This part carries a 2.5 inch hard disk (100 x 69.85 x 9.5 mm, 0.1 kg) into a bay in the left side of a notebook computer and closes the bay's mouth. With x inward from the side face, y from the bay's middle and z up from the underside, the disk's outer end is at x 2 and its underside at z 3.7, to meet a fixed socket; its M3 holes are at x 11.4 and 88, y ±30.86. The bay has rails at y ±26.4 and bosses under the inner holes, all with tops at z 2.5, side guides at y ±36.3, and stops at x 97.7, y ±26.4. Screws come up through those bosses. The mouth is 72.6 mm wide from z 0 to 13.8, and the floor is cut back 3.6 mm there; further in, the floor's top is at z 1.5. Jolts reach 10 g, and the visible plastic must be class V-0; 100,000 a year.

Tray and visible end in one moulding save a joint, so I use PC-ABS of class V-0. A sheet-steel tray would need a separate front.

The floor is 1.2 mm thick, exactly the step from the rails to the disk. At 72 mm wide it has 0.3 mm to each guide, 2.5 mm chamfers lead it in, and it ends 0.2 mm short of the stops. Two screws at the outer holes hold the disk to the tray. Their heads hang in the 1 mm between tray and case floor, so they are M3x4 with heads only 0.8 mm high. The inner pair passes through boss and tray into the disk, so a 10 N jolt goes straight into the case. All four holes are 3.4 mm.

The end plate is 1.7 mm thick, drafted to 1.3 mm at its top, and reaches from z 0.5 to 13.5. Its lower edge hangs 2 mm below the tray's floor, where the case floor is cut back, so a nail can get behind it and pull. A 70 x 50 mm window saves material and leaves an 11 mm border on the rails.

The part in CadQuery (millimetres):

```python
"""Disk tray. x and y count from the computer's middle: the side face is at x -149, the bay's middle at y -66."""

import cadquery as cq

WIDTH = 298
SIDE = WIDTH / 2
SEAM = 4
DRAFT = 1
DISK_X = -97
DISK_Y = -66
DISK_L = 100
DISK_H = 9.5
DISK_HOLES = [(DISK_X + DISK_L / 2 - x, DISK_Y + y) for x in (14, 90.6) for y in (-30.86, 30.86)]
TRAY_Z = 2.5
TRAY_T = 1.2
TRAY_W = 72

plate = (
    cq.Workplane("XY", origin=(DISK_X - 2.5, DISK_Y, TRAY_Z))
    .rect(DISK_L - 4, TRAY_W)
    .extrude(TRAY_T)
    .edges("|Z and >X")
    .chamfer(2.5)
)

upper_wall = (
    cq.Workplane("XY", origin=(0.95 - SIDE, DISK_Y, TRAY_Z))
    .rect(1.7, TRAY_W)
    .extrude(TRAY_T + DISK_H + 0.3, taper=DRAFT)
)
lower_wall = (
    cq.Workplane("XY", origin=(0.95 - SIDE, DISK_Y, 0.5))
    .rect(1.7, TRAY_W)
    .extrude(TRAY_Z - 0.5)
)

window = (
    cq.Workplane("XY", origin=(DISK_X, DISK_Y, 0))
    .rect(DISK_L - 30, TRAY_W - 22)
    .extrude(SEAM)
    .edges("|Z")
    .fillet(5)
)
holes = cq.Workplane("XY").pushPoints(DISK_HOLES).circle(3.4 / 2).extrude(SEAM)

result = plate.union(upper_wall).union(lower_wall).cut(window).cut(holes)
```
